On the outer side of a robot's wrist a small converter board and its cables sit on the link that carries the hand. They need a lid that a technician can take off.

Datum: the wrist's bending axis; x outward along it, z up the arm. The link is an upright plate from x 25 to 31, 36 mm wide, from z −51 to a rounded top at z 14. It has M2.5 threads in both side edges at x 28, z −24. The board lies on it, with its outer face at x 33.1, y ±17.5, z −35 to −13. Its inlet is the tallest part, about 7 mm, within y ±9, z −21 to −9.

Behind the link is the wrist's housing, with its face at x 24. Beside the link's threads it reaches no more than 25 mm from the datum at any bend. It turns against the link, so stay off it. The hand begins at z −51. Stay within x 50. Knocks only, indoors, 200 a year.

The lid is a tray, 48 mm wide at most and 69 mm high, with 2 mm walls. It is sintered from PA12 and painted, and its outer edges are rounded to 4 mm for knocks. The inner corner behind them is square, so the wall thins there to 4 − 2√2 = 1.2 mm, which PA12 still sinters soundly. Its rim begins at x 26, 2 mm clear of the turning housing, and its face ends at x 42.

The inside reaches x 40, which is 6.9 mm over the board. That is too little for the inlet, so the wall is thinned by 0.7 mm there. The face also has one 3.5 mm hole.

The lower wall is cut back up to x 31.3, so the tray slips over the link. It stops 0.5 mm short of the hand.

Two M2.5 screws go in from the sides, through 8 mm bosses that bear on the link's edges. The bosses stand 2 mm out of the rim, to x 24, level with the housing's face. They pass beside the housing: their nearest point is √(18² + 20²) = 26.9 mm from the datum, and the housing reaches 25 mm at most there. The outer face stays free of screws, and the lid comes off with one key.

The model, in build123d:

```python
"""Wrist cover. Tray over the hand link, the hand's converter and its cables."""

import functools
import math
from dataclasses import dataclass, replace
from build123d import *

HAND_ROOT = 51
SEAM = 0.5
WALL = 2
X = Vector(1, 0, 0)
Y = Vector(0, 1, 0)
Z = Vector(0, 0, 1)
HERE = Location()


def spot(at, z=Z, x=None):
    """A place at a point, with its own z and x directions."""
    return Location(Plane(at, x_dir=x, z_dir=z))


def closed(runs):
    """The face inside a chain of corners (one point) and arcs (three points), joined by straight lines."""
    edges = []
    for run, following in zip(runs, runs[1:] + runs[:1]):
        if len(run) == 3:
            edges.append(Edge.make_three_point_arc(*run))
        if (following[0] - run[-1]).length > 1e-6:
            edges.append(Edge.make_line(run[-1], following[0]))
    return Face(Wire(edges))


def outline(*corners):
    """A polygon through corners (u, v), or (u, v, radius) where it is rounded."""
    points, runs = [Vector(*c[:2]) for c in corners], []
    for k, (p, corner) in enumerate(zip(points, corners)):
        if len(corner) < 3 or not corner[2]:
            runs.append([p])
            continue
        back, on = (points[k - 1] - p).normalized(), (points[(k + 1) % len(points)] - p).normalized()
        half, r = math.acos(back.dot(on)) / 2, corner[2]
        runs.append([p + back * r / math.tan(half), p + (back + on).normalized() * (r / math.sin(half) - r), p + on * r / math.tan(half)])
    return closed(runs)


def slab(u0, u1, v0, v1, r=0):
    return outline((u0, v0, r), (u1, v0, r), (u1, v1, r), (u0, v1, r))


def disc(d, u=0, v=0):
    return Face(Wire.make_circle(d / 2, Plane((u, v, 0))))


ACROSS = {"x": (Plane.YZ, X), "y": (Plane.XZ, Y), "z": (Plane.XY, Z)}


def laid(axis, sketch, level, place):
    plane, way = ACROSS[axis]
    return [face.moved(place * Pos(way * level) * plane.location) for face in (sketch if isinstance(sketch, list) else [sketch])]


def heading(place, way):
    return (place * Pos(way)).position - place.position


def pad(axis, sketch, a, b, place=HERE, mode=Mode.ADD):
    """Extrudes one sketch or several along an axis from a to b."""
    extrude(laid(axis, sketch, min(a, b), place), abs(b - a), dir=heading(place, ACROSS[axis][1]), mode=mode)


pocket = functools.partial(pad, mode=Mode.SUBTRACT)


def chamfered(profile):
    """A turned profile of corners (diameter, z) or (diameter, z, chamfer), as points (radius, z)."""
    points, out = [Vector(c[0] / 2, c[1]) for c in profile], []
    for k, (p, corner) in enumerate(zip(points, profile)):
        ends = [p + (q - p).normalized() * corner[2] for q in (points[k - 1], points[(k + 1) % len(points)])] if len(corner) > 2 else [p]
        out += [(e.X, e.Y) for e in ends]
    return out


def half_section(profile):
    return outline(*chamfered(profile)).moved(Plane.XZ.location)


def turned(profile):
    return Solid.revolve(half_section(profile), 360, Axis.Z)


def drill(places, *steps):
    """Stepped holes along the z of each place, through corners (diameter, z)."""
    tool = turned([(0, steps[0][1]), *steps, (0, steps[-1][1])])
    add([tool.moved(place) for place in places], mode=Mode.SUBTRACT)


THREADS = {2: (0.4, 1.6, 2.4, 4.3, 3.8, 1.5), 2.5: (0.45, 2.05, 2.9, 5, 4.5, 2), 3: (0.5, 2.5, 3.4, 6, 5.5, 2.5),
           4: (0.7, 3.3, 4.5, 8, 7, 3), 5: (0.8, 4.2, 5.5, 9.5, 8.5, 4), 6: (1, 5, 6.6, 11, 10, 5),
           8: (1.25, 6.8, 9, 15, 13, 6), 10: (1.5, 8.5, 11, 18, 16, 8), 22: (1, 21, 22.4),
           2.2: (0.8, 1.7, 2.6, 4.8, 4.2, 0), 2.9: (1.1, 2.3, 3.4, 6.5, 5.5, 0)}


@dataclass(frozen=True)
class Screws:
    """A set of like screws. Each place lies on the face between the two pieces, its z toward the head; grip is what the head clamps."""
    size: float
    length: float
    grip: float
    places: tuple

    def at(self, place):
        return replace(self, places=tuple(place * p for p in self.places))

    @property
    def forming(self):
        return not THREADS[self.size][5]

    @property
    def depth(self):
        return math.ceil(self.length - self.grip + 1.5 * THREADS[self.size][0])

    @property
    def threads(self):
        """The tapped holes, as a bought unit lists them."""
        return [thread(False, self.size, p.position, (p * Pos(0, 0, -self.depth)).position) for p in self.places]


def triple(v):
    return [round(c, 4) for c in Vector(v)]


def thread(male, size, start, end):
    return {"male": male, "d": size, "pitch": THREADS[size][0], "from": triple(start), "to": triple(end)}


def clear(s, sunk_to=0):
    """Clearance holes, counterbored from the head's seat up to sunk_to."""
    hole, bore = THREADS[s.size][2:4]
    drill(s.places, (hole, 0), (hole, s.grip), *([(bore, s.grip), (bore, sunk_to)] if sunk_to > s.grip else []))


MINI_FACE = 25
WRIST_COVER_SCREWS = Screws(2.5, 8, 2, tuple(spot((MINI_FACE + 3, side * 18, -24), Y * side) for side in (1, -1)))

def edge(inset):
    return outline((inset - 23, SEAM + inset - HAND_ROOT, 6), (23 - inset, SEAM + inset - HAND_ROOT, 6), (24 - inset, 18.5 - inset, 16 - inset), (inset - 24, 18.5 - inset, 16 - inset))
top = MINI_FACE + 17
with BuildPart() as part:
    pad("x", edge(0), MINI_FACE + 1, top)
    fillet(part.faces().sort_by(Axis.X)[-1].edges(), 4)
    pocket("x", edge(WALL), MINI_FACE, top - WALL)
    pocket("x", slab(-18.5, 18.5, -60, 0), MINI_FACE, MINI_FACE + 6.3)
    pocket("x", disc(3.5, 0, -17), top - WALL, top)
    pocket("x", slab(-10, 10, -22, -8, 1), top - WALL, top - 1.3)  # over the converter's inlet
    for place in WRIST_COVER_SCREWS.places:
        pad("z", disc(8), 0, 5, place)
    clear(WRIST_COVER_SCREWS, 20)

result = part.part
```
